We need 900 toothed pulleys a year, three for each robot, for the belts that drive its wrist. Each has 20 teeth for an HTD 5M belt 9 mm wide, whose middle runs 15.75 mm from the shaft's shoulder. The shafts are 14 mm thick with a 5 mm key that stands out 2 mm. The motors' shafts go on for 22 mm past the shoulder. The highest torque is 1 N m and the belt is set with 100 N. On the side away from the shoulder, something else in each drive keeps the belt from running off.

The load is light: 1 N m at a pitch radius of 15.9 mm is a belt pull of 63 N. Aluminium 6061 carries that and adds little inertia to a fast shaft. The blank is turned and bored, then the HTD grooves are milled.

Only the shoulder side needs a rim, because the belt is held on the other side elsewhere. The rim is 1.5 mm thick and 5 mm larger than the 30.7 mm tooth tips. Without a second rim, the belt slips on from the open end. The toothed face is 10.5 mm, the belt's 9 plus 1.5 of play.

Behind the rim is a hub 28 mm across and 9 long. It puts the belt at its distance and gives room for an M4 set screw, which bears on the key and leaves the shaft unmarked. Over the keyway the hub still has 4.7 mm of thread. The whole pulley is 21 mm long and stays within the motor shaft's 22.

CAD program (build123d, mm):

```python
"""Small pulley."""

import math
from functools import cache
from typing import NamedTuple
from build123d import *

UP = (0, 0, 1)
BACK = (1, 0, 0)
FROM_TOP = (Align.CENTER, Align.CENTER, Align.MAX)
PITCH = {3: 0.5, 4: 0.7, 5: 0.8, 6: 1, 8: 1.25, 10: 1.5, 12: 1.75, 16: 2}
LEAD_IN = 0.5
FIT = 0.04


class Holes(NamedTuple):
    """Like holes. kind: drilled, flat (counterbore, spot face), tapped, reamed, gauge (reamed to its floor, in a jig) or bored; way points out of the metal."""
    points: list
    way: tuple
    d: float
    depth: float
    kind: str = "drilled"
    through: bool = False


def polar(r, angle):
    return r * math.cos(math.radians(angle)), r * math.sin(math.radians(angle))


def spaced(count, start=0):
    return [start + 360 * k / count for k in range(count)]


def plus(a, b, times=1):
    return tuple(p + q * times for p, q in zip(a, b))


class Motor(NamedTuple):
    frame: float
    flange: float
    body: float
    length: float
    cap: float
    pilot: float
    boss: float
    circle: float
    screw: int
    shaft: float
    shaft_l: float
    shoulder: float
    key: float
    sockets: tuple  # power and encoder, from the face


J4_MOTOR = Motor(60, 7, 108, 136, 58, 50, 3, 70, 4, 14, 30, 8, 5, (62, 112))
KEY_OUT = {4: 1.5, 5: 2, 6: 2.5}
KEY_PLAY = 0.3
BELT_PITCH = 5
BELT_W = 9
PITCH_LINE = 0.57
MOTOR_TEETH = 20
GROOVE_R, GROOVE_DEEP, GROOVE_FLARE, GROOVE_TIP = 1.6, 2.2, 6, 0.5  # the HTD 5M groove
PULLEY_HUB_D = 28
PULLEY_HUB_L = 9
PULLEY_RIM = 1.5
BELT_PLAY = 1.5
PULLEY_FACE = BELT_W + BELT_PLAY
PULLEY_L = PULLEY_HUB_L + PULLEY_RIM + PULLEY_FACE


def at(point, way=UP, turn=0):
    """A place whose z axis points along way, turned about it."""
    return Plane(point, x_dir=(0, 1, 0) if way[0] and not way[2] else (1, 0, 0) if not way[0] else (way[2], 0, -way[0]), z_dir=way).location * Rot(0, 0, turn)


def broken(profile, size=LEAD_IN):
    """A turned section (d, z), counterclockwise, as (r, z) with its square outer edges chamfered."""
    points, section = [Vector(d / 2, z) for d, z in profile], []
    for before, p, after in zip(points[-1:] + points, points, points[1:] + points[:1]):
        a, b = before - p, after - p
        if size and p.X and abs(a.dot(b)) < 1e-6 and b.cross(a).Z > 0 and min(a.length, b.length) > 1.1:
            section += [p + a.normalized() * size, p + b.normalized() * size]
        else:
            section.append(p)
    return [(p.X, p.Y) for p in section]


def turned(profile, size=LEAD_IN, place=Location(), mode=Mode.ADD):
    """Revolves a section (d, z) about the z axis of place."""
    section = Face(Wire.make_polygon([(r, 0, z) for r, z in broken(profile, size)])).moved(place)
    revolve(section, Axis.Z.located(place), mode=mode)


def cut(*groups):
    """Holes; threads are plain, with the tap drill three pitches deeper, and bores have a lead-in."""
    for h in groups:
        with Locations(*[at(p, h.way) for p in h.points]):
            with Locations((0, 0, 1)):
                Cylinder(h.d / 2, h.depth + 1 + h.through, align=FROM_TOP, mode=Mode.SUBTRACT)
            if h.kind == "tapped" and not h.through:
                Cylinder(tap_drill(h.d) / 2, h.depth + 3 * PITCH[h.d], align=FROM_TOP, mode=Mode.SUBTRACT)
            if h.kind == "reamed" and not h.through:
                Cylinder(h.d / 2 - 0.1, h.depth + 1, align=FROM_TOP, mode=Mode.SUBTRACT)
            if h.kind == "bored":
                Cone(h.d / 2, h.d / 2 + LEAD_IN, LEAD_IN, align=FROM_TOP, mode=Mode.SUBTRACT)


def tap_drill(d):
    return round(d - PITCH[d] + 0.01, 1)


def keyway(d, width, z0, z1, mode=Mode.SUBTRACT):
    """On +x: a hub's keyway, or with Mode.ADD a shaft's key."""
    with Locations((0, 0, z0)):
        Box(d / 2 + KEY_OUT[width] + KEY_PLAY * (mode == Mode.SUBTRACT), width - FIT * (mode == Mode.ADD), z1 - z0, align=(Align.MIN, Align.CENTER, Align.MIN), mode=mode)


def pulley_d(teeth):
    return round(teeth * BELT_PITCH / math.pi - 2 * PITCH_LINE, 2)


def groove_side(teeth):
    """One side of the groove on +x: where it leaves the tips' circle, the tip rounding's centre, the flank's two ends, and the bottom's centre."""
    tip, flare = pulley_d(teeth) / 2, math.radians(GROOVE_FLARE)
    bottom, normal = (tip - GROOVE_DEEP + GROOVE_R, 0), polar(1, 90 + GROOVE_FLARE)
    angle = GROOVE_FLARE + math.degrees(math.asin((GROOVE_R + GROOVE_TIP - bottom[0] * math.sin(flare)) / (tip - GROOVE_TIP)))
    corner = polar(tip - GROOVE_TIP, angle)
    return polar(tip, angle), corner, plus(corner, normal, -GROOVE_TIP), plus(bottom, normal, GROOVE_R), bottom


def grooved(teeth, z0, z1):
    mouth, _, high, low, bottom = groove_side(teeth)
    over = plus(mouth, mouth, 0.02)
    other = lambda p: (p[0], -p[1])
    groove = Face(Wire([Edge.make_line(over, mouth), Edge.make_tangent_arc(high, plus(high, low, -1), mouth), Edge.make_line(high, low), Edge.make_three_point_arc(low, (bottom[0] - GROOVE_R, 0), other(low)), Edge.make_line(other(low), other(high)),
                        Edge.make_tangent_arc(other(high), other(plus(high, low, -1)), other(mouth)), Edge.make_line(other(mouth), other(over)), Edge.make_line(other(over), over)]))
    extrude([groove.moved(Location((0, 0, z0), a)) for a in spaced(teeth)], z1 - z0, dir=UP, mode=Mode.SUBTRACT)


PULLEY_D = pulley_d(MOTOR_TEETH)


def small_section(hub, length):
    return [(J4_MOTOR.shaft, 0), (PULLEY_HUB_D, 0), (PULLEY_HUB_D, hub), (PULLEY_D + 5, hub), (PULLEY_D + 5, hub + PULLEY_RIM), (PULLEY_D, hub + PULLEY_RIM), (PULLEY_D, length), (J4_MOTOR.shaft, length)]


def pulley_set(hub):
    return Holes([(PULLEY_HUB_D / 2, 0, hub / 2)], BACK, 4, 5, "tapped", True)


def keyed_pulley(hub, length):
    with BuildPart() as pulley:
        turned(small_section(hub, length))
        grooved(MOTOR_TEETH, hub + PULLEY_RIM, length)
        keyway(J4_MOTOR.shaft, J4_MOTOR.key, 0, length)
        cut(pulley_set(hub))
    return pulley.part


@cache
def make_small_pulley():
    return keyed_pulley(PULLEY_HUB_L, PULLEY_L)


result = make_small_pulley()
```
